Inside a tubular motor housing, this piece takes the pull of two screws that close the housing against its end cap. Datum: the front face of a snap ring in the housing, plus is forward; angles are about the axis, anticlockwise seen from behind.

- Housing bore 42 mm, narrowing from +5.7 to reach 41 at +6.2. The piece slides in from behind.
- Snap ring: 38.6 mm inside, bears on the piece's rear face.
- Two M3 screws from behind at radius 16, at 70° and 250°, tips reaching +5.5, 1.33 kN each.
- A 3 × 16 dowel at radius 16, 0°, must stand 10 mm out to the rear and find the cap.
- A plug connection, 14.6 × 5.6 with round ends, long side tangential, passes through at 180°, centred on radius 15.4. It must set the piece's angle.
- A rotor 23.6 mm across passes through the middle at assembly.
- Dry, sealed space. 1,000 a year.

The screws pull at 16 mm radius and the snap ring pushes back beyond 19.3 mm, so the load wants to twist the section. A thick ring resists that: 6 mm fills the 6.2 mm of room and leaves 0.2 mm of float. It also gives each M3 about 5 mm of thread, enough in 6061-T6 for 1.33 kN.

The outside is 41.96 mm, a sliding fit in the housing. The bore is 26 mm, so the rotor passes with 1.2 mm to spare all round.

A notch opens from the bore for the plug. At 14.7 mm it is only 0.1 mm wider than the plug, which therefore holds the ring's angle while dowel and screws find their holes. At least 1.3 mm of ring remains outside it at the chamfered front edge, and 1.8 mm behind that.

The ring is turned from tube and faced to length. Notch and holes follow in one set-up on the mill, so their angles agree. It stays dry and needs no anodising.

CAD program (build123d, mm):

```python
"""Tie ring. Its front face is at z = 0 and z runs to the rear, so the snap ring's front face, the brief's datum, is at z = 6."""

import math
from build123d import *

EDGE = 0.3  # broken edges
LEAD = 0.5  # lead-in of bores and spigots
SLIP = 0.04  # taken off a spigot that slides into its seat
SPIGOT_SEAT_D = 42  # centres the tie ring and the cap
TIE_RING_T = 6
TIE_RING_BORE = 26
TIE_SCREW = 3
TIE_SCREW_R = 16
TIE_SCREW_ANGLES = (70, 250)
DOWEL_D = 3
DOWEL_ANGLE = 0
CABLE_ANGLE = 180
PLUG_W = 14.6
PLUG_PLAY = 0.1
NOTCH_CORNER_R, NOTCH_END_R = 3.2, 18.6  # the notch, by which the plug sets the ring's angle


def polar(r, angle, z=0):
    return Vector(r * math.cos(math.radians(angle)), r * math.sin(math.radians(angle)), z)


def half_section(*corners):
    """The half section through corners (r, z); a third number is the radius of an arc that ends there, positive if it turns clockwise."""
    with BuildSketch(Plane.XZ) as section:
        with BuildLine():
            for start, end in zip(corners, [*corners[1:], corners[0][:2]]):
                if len(end) == 3:
                    RadiusArc(start[:2], end[:2], end[2])
                else:
                    Line(start[:2], end)
        make_face()
    return section.sketch


def toward_port(z):
    """A plane across the axis, with its x toward the plug."""
    return Plane((0, 0, z), x_dir=polar(1, CABLE_ANGLE), z_dir=(0, 0, 1))


def rounded(corners, radius):
    """The outline that runs round two or more corners at a radius."""
    with BuildSketch() as outline:
        if len(corners) == 2:
            SlotCenterPoint((Vector(corners[0]) + Vector(corners[1])) / 2, corners[1], 2 * radius)
        else:
            Polygon(*corners, align=None)
            offset(amount=radius)
    return outline.sketch


def tie_ring_outside():
    """From the front face to the one that bears on the snap ring."""
    r = (SPIGOT_SEAT_D - SLIP) / 2
    return [(r - LEAD, 0), (r, LEAD), (r, TIE_RING_T)]


def notch_corners():
    across = (PLUG_W + PLUG_PLAY) / 2 - NOTCH_CORNER_R
    end, start = NOTCH_END_R - NOTCH_CORNER_R, TIE_RING_BORE / 2 - 2 * NOTCH_CORNER_R
    return [(end, -across), (end, across), (start, across), (start, -across)]


notch = rounded(notch_corners(), NOTCH_CORNER_R)
with BuildPart() as ring:
    revolve(half_section(*tie_ring_outside(), (TIE_RING_BORE / 2, TIE_RING_T), (TIE_RING_BORE / 2, LEAD), (TIE_RING_BORE / 2 + LEAD, 0)), Axis.Z)
    extrude(toward_port(0) * notch, TIE_RING_T, mode=Mode.SUBTRACT)
    with Locations(*[polar(TIE_SCREW_R, angle, TIE_RING_T) for angle in TIE_SCREW_ANGLES]):
        CounterSinkHole(TIE_SCREW / 2, TIE_SCREW / 2 + EDGE, counter_sink_angle=90)
    with Locations(polar(TIE_SCREW_R, DOWEL_ANGLE, TIE_RING_T)):
        CounterSinkHole(DOWEL_D / 2, DOWEL_D / 2 + EDGE, counter_sink_angle=90)

result = ring.part
```
